A robot's wrist passes its drives sideways through three identical short shafts, so 3,000 are needed a year. Each has a bevel gear at its inner end and a spur wheel at its outer end, both with 12 mm bores and 4 × 4 × 10 mm keys.

Datum is the inner face of the inner bearing, outward positive. The angular contact bearings, 12 mm bore and 10 mm wide, lie at 0 to 10 and 28 to 38 mm. A shim of about 0.5 mm next to the outer one sets the preload. The bevel gear's stack reaches in to −30 mm and the wheel's hub and disc out to 53 mm. A screw with a 16 mm washer at each end clamps the stack.

Torque peaks at 10 N m, reversing, at up to 3,440 rpm. The bevel teeth push sideways with 600 N at −29 mm.

The overhung bevel gear sets the load. 600 N acts 34 mm from the middle of the inner bearing, which makes 20 N m. On a 12 mm shaft that is 120 MPa, before the gear's own radial push. Tempered 42CrMo4 stands that reversing load, so the shaft can keep the 12 mm of its bearings and gears all along.

Only the middle is thicker: a 16 mm collar, 17.5 mm long. The inner bearing sits against one side, the shim and the outer bearing against the other, and the shim's thickness sets the preload.

The shaft is 81 mm long, from −29 to 52 mm. Each end stops 1 mm inside its gear, so the washer presses on the gear. Both ends have an M4 thread 10 mm deep and a keyway centred 7 mm in. It is turned from bright bar, and the seats are ground to h5.

A grinding wheel can't cut a sharp corner at the collar. The shim has only 0.05 mm of room round the seat, so it would ride up on a rounded corner and upset the preload. Each seat therefore has a groove 2 mm wide and 0.2 mm deep beside the collar, to DIN 509, form F 0.4 × 0.2. Its bottom corner is rounded to 0.4 mm and cut 0.1 mm into the collar's face, so that the shim still lies flat. That leaves 11.6 mm, where the bending has dropped to 18 N m, so the plain stress there is still about 120 MPa. The rounded corner raises it some 2.15 times, to about 260 MPa, again before the radial push. Tempered 42CrMo4 this thin stands about 500 MPa reversing, and the radial push adds no more than about a third.

The model, in CadQuery:

```python
"""Cross shaft. z = 0 is its inner end, which lies at -29 mm from the brief's datum; z points outward."""

import math
import cadquery as cq

UP = 1
DOWN = -1
EDGE = 0.5  # chamfers on turned edges
DRILL_POINT = 140
PITCH = {4: 0.7}
KEY = {12: (4, 4, 2.5)}  # DIN 6885 by shaft: width, height, depth in the shaft
KEY_LENGTH = 10
SHIM = 0.5
CROSS_SHAFT = [(12, 39), (16, 18 - SHIM), (12, 24 + SHIM)]  # diameter, length
LENGTH = sum(length for _, length in CROSS_SHAFT)
KEY_INSET = 7  # from a shaft's end to the middle of its key
COLLAR_START = CROSS_SHAFT[0][1]
COLLAR_END = COLLAR_START + CROSS_SHAFT[1][1]
RELIEF_RADIUS = 0.4
RELIEF = [(-0.2, -0.16), (2, 0.15), (0.8, 4.99), (-0.2, 1.25)]  # DIN 509 F 0.4 x 0.2: height over the seat, distance from the collar; rounded, it cuts 0.1 into the collar's face


def turned(d, start, end):
    """A cylinder along z with chamfered ends."""
    return (
        cq.Workplane("XY", origin=(0, 0, start))
        .circle(d / 2)
        .extrude(end - start)
        .edges("%CIRCLE")
        .chamfer(EDGE)
    )


def relief(d, z, way):
    """The groove for the grinding wheel, on a seat that runs along way from a collar's face at z."""
    points = [(d / 2 + rise, z + way * run) for rise, run in RELIEF]
    profile = cq.Sketch().polygon(points + points[:1]).vertices().fillet(RELIEF_RADIUS)
    return cq.Workplane("XZ").placeSketch(profile).revolve(360, (0, 0), (0, 1))


def end_thread(d, depth, z, way):
    """A tapped hole in the end at z, which faces way."""
    drill_radius = (d - PITCH[d]) / 2
    drill_depth = depth + 2 * PITCH[d]
    tip = drill_depth + drill_radius / math.tan(math.radians(DRILL_POINT / 2))
    profile = [
        (0, -tip),
        (drill_radius, -drill_depth),
        (drill_radius, -depth),
        (d / 2, -depth),
        (d / 2, 1),
        (0, 1),
    ]
    return (
        cq.Workplane("XZ")
        .polyline([(r, z + way * height) for r, height in profile])
        .close()
        .revolve(360, (0, 0), (0, 1))
    )


def keyways(shaft, heights):
    width, _, depth = KEY[shaft]
    return (
        cq.Workplane("YZ", origin=(shaft / 2 - depth, 0, 0))
        .pushPoints([(0, z) for z in heights])
        .slot2D(KEY_LENGTH, width, 90)
        .extrude(depth + 1)
    )


result = (
    turned(12, 0, LENGTH)
    .union(turned(16, COLLAR_START, COLLAR_END))
    .cut(relief(12, COLLAR_START, DOWN))
    .cut(relief(12, COLLAR_END, UP))
    .cut(end_thread(4, 10, 0, DOWN))
    .cut(end_thread(4, 10, LENGTH, UP))
    .cut(keyways(12, (KEY_INSET, LENGTH - KEY_INSET)))
)
```
